One phase of a thruster motor needs a collector: one supply lead in, four coil tails out. It carries 70 A rms, and 140 A for a second, then sits in epoxy for life.

Seen from the front, angles run anticlockwise from the right; axial distances are from the core's rear face.

- Tails: 1.25 mm wire at radius 59.9 mm, at 15, 105, 195 and 285 degrees.
- Other tails of the same wire stand at that radius too, and must not touch the part. Those at 45, 75, 135, 165, 225, 255, 315 and 345 degrees run past it; those at every 30 degrees, from 30, end at 7.3 mm.
- The part lies flat against an insulating washer whose rear is at 7.3 mm. Washers span radius 54.3 to 59.1 mm.
- Two more collectors, of radius 58.4 mm, and their washers follow behind, out to 12.5 mm.
- The lead, 4 mm thick, arrives from above, 8 mm left of centre. It lies along the axis with its underside 61.2 mm above it, and ends at 20.5 mm. Two other leads lie at 8 mm pitch to its right.

It is soldered by hand through the open rear. 300 a year.

The lead can only be soldered behind the two other collectors, so the terminal has to pass over them. I laser-cut ring and terminal as one piece of 1.2 mm copper and bend the terminal back. A separate terminal would add a joint that carries the full 70 A.

The terminal is 5 mm wide, which leaves 3 mm to its neighbour. Its underside is at 60 mm, 1.1 mm clear of the washers and 1.8 mm clear of the other rings; its top meets the lead at 61.2 mm. It reaches 12.5 mm behind the ring, to 21 mm from the core. The inner bend radius is 1.2 mm, one sheet thickness. Its 6 mm² carries 12 A/mm², over a very short length.

In the ring, 3.6 × 1.2 mm, the current splits two ways. Four lugs with 1.5 mm holes take the tails. Between the lugs the ring ends at 58.4 mm, 0.9 mm clear of the other tails.

The part in FreeCAD (millimetres):

```python
"""Phase ring U.

The origin is on the motor's axis, at the ring's rear face, 8.5 mm behind the core. Seen from the front, X points right and Y up;
Z points to the front, so the terminal runs towards -Z. CORE_REAR, BUS_Y and TAB_END count from 13 mm ahead of the core's rear face.
"""

import math
import FreeCAD as App
import Part
from FreeCAD import Vector

LEAD = 0.5  # fillets where the lugs meet the ring
SLOTS = 24
SLOT_STEP = 360 / SLOTS
LAMINATION_T, LAMINATIONS = 0.35, 100  # the shop's thinnest
CORE_L = LAMINATION_T * LAMINATIONS
CORE_FRONT = -22
CORE_REAR = CORE_FRONT + CORE_L
END_TURN = 4.5
PAIR_ANGLES = [SLOT_STEP * (1 + 2 * phase) for phase in range(3)]  # the first tooth of U, V and W; each repeats every quarter turn
TAIL_AT_R = 59.9
BUS_IN, BUS_OUT, BUS_T = 54.8, 58.4, 1.2
SPACER_T = 0.8
LUG_W = 4
LUG_HOLE = 1.5
PHASE_LUGS = 4
STAR_Y, *BUS_Y = [CORE_REAR + END_TURN + SPACER_T + k * (BUS_T + SPACER_T) for k in range(4)]  # the star point, then phases U, V, W
TAB_W, TAB_BEND, TAB_Z, TAB_END = 5, 1.2, 60, 34  # each phase ring's terminal is bent back over the stack, this one 1.8 clear of the other rings
TAB_X = [-8, 0, 8]  # U, V, W side by side at the top; a lead is lap-soldered on each, over 6 mm


def bus_outline(lugs, first, holes=True):
    """A ring with a lug for each of its tails, the first at that angle."""
    axis = Vector(0, 0, 1)
    half = LUG_W / 2
    step = 360 / lugs

    # one lug on +X, with the fillets at its foot
    side_x = math.sqrt((BUS_OUT + LEAD) ** 2 - (half + LEAD) ** 2)
    centre = Vector(side_x, -half - LEAD, 0)
    foot = centre * (BUS_OUT / (BUS_OUT + LEAD))
    towards = (foot - centre).normalize() + Vector(0, 1, 0)
    middle = centre + towards.normalize() * LEAD

    # the ring's edge from this lug to the next
    half_step = math.radians(step / 2)
    between = Vector(BUS_OUT * math.cos(half_step), BUS_OUT * math.sin(half_step), 0)
    next_foot = App.Rotation(axis, step).multVec(foot)

    lug = [
        Part.Arc(foot, middle, Vector(side_x, -half, 0)).toShape(),
        Part.makeLine(Vector(side_x, -half, 0), Vector(TAIL_AT_R, -half, 0)),
        Part.Arc(Vector(TAIL_AT_R, -half, 0), Vector(TAIL_AT_R + half, 0, 0), Vector(TAIL_AT_R, half, 0)).toShape(),
        Part.makeLine(Vector(TAIL_AT_R, half, 0), Vector(side_x, half, 0)),
        Part.Arc(Vector(side_x, half, 0), Vector(middle.x, -middle.y, 0), Vector(foot.x, -foot.y, 0)).toShape(),
        Part.Arc(Vector(foot.x, -foot.y, 0), between, next_foot).toShape(),
    ]
    angles = [first + k * step for k in range(lugs)]
    wires = [
        Part.Wire([edge.rotated(Vector(0, 0, 0), axis, angle) for angle in angles for edge in lug]),
        Part.Wire(Part.makeCircle(BUS_IN)),
    ]
    if holes:
        for angle in angles:
            a = math.radians(angle)
            wires.append(Part.Wire(Part.makeCircle(LUG_HOLE / 2, Vector(TAIL_AT_R * math.cos(a), TAIL_AT_R * math.sin(a), 0))))
    return Part.makeFace(wires, "Part::FaceMakerBullseye")


def tab_reach(phase):
    """How far the terminal stands behind its ring."""
    return TAB_END - BUS_Y[phase] - BUS_T


phase = 0
holes = True

root, top = (BUS_IN + BUS_OUT) / 2, TAB_Z + BUS_T
ring = bus_outline(PHASE_LUGS, PAIR_ANGLES[phase], holes).extrude(Vector(0, 0, BUS_T))

# the terminal's profile, with both bends about one centre
tab_x = TAB_X[phase] - TAB_W / 2
bend_y, bend_z = TAB_Z - TAB_BEND, -TAB_BEND
inner, outer = TAB_BEND, TAB_BEND + BUS_T
c45 = math.sqrt(0.5)
p1 = Vector(tab_x, root, 0)
p2 = Vector(tab_x, bend_y, 0)
p3 = Vector(tab_x, TAB_Z, bend_z)
p4 = Vector(tab_x, TAB_Z, -tab_reach(phase))
p5 = Vector(tab_x, top, -tab_reach(phase))
p6 = Vector(tab_x, top, bend_z)
p7 = Vector(tab_x, bend_y, BUS_T)
p8 = Vector(tab_x, root, BUS_T)
profile = Part.Wire([
    Part.makeLine(p1, p2),
    Part.Arc(p2, Vector(tab_x, bend_y + inner * c45, bend_z + inner * c45), p3).toShape(),
    Part.makeLine(p3, p4),
    Part.makeLine(p4, p5),
    Part.makeLine(p5, p6),
    Part.Arc(p6, Vector(tab_x, bend_y + outer * c45, bend_z + outer * c45), p7).toShape(),
    Part.makeLine(p7, p8),
    Part.makeLine(p8, p1),
])
tab = Part.Face(profile).extrude(Vector(TAB_W, 0, 0))

result = ring.fuse(tab).removeSplitter()
Part.show(result)
```
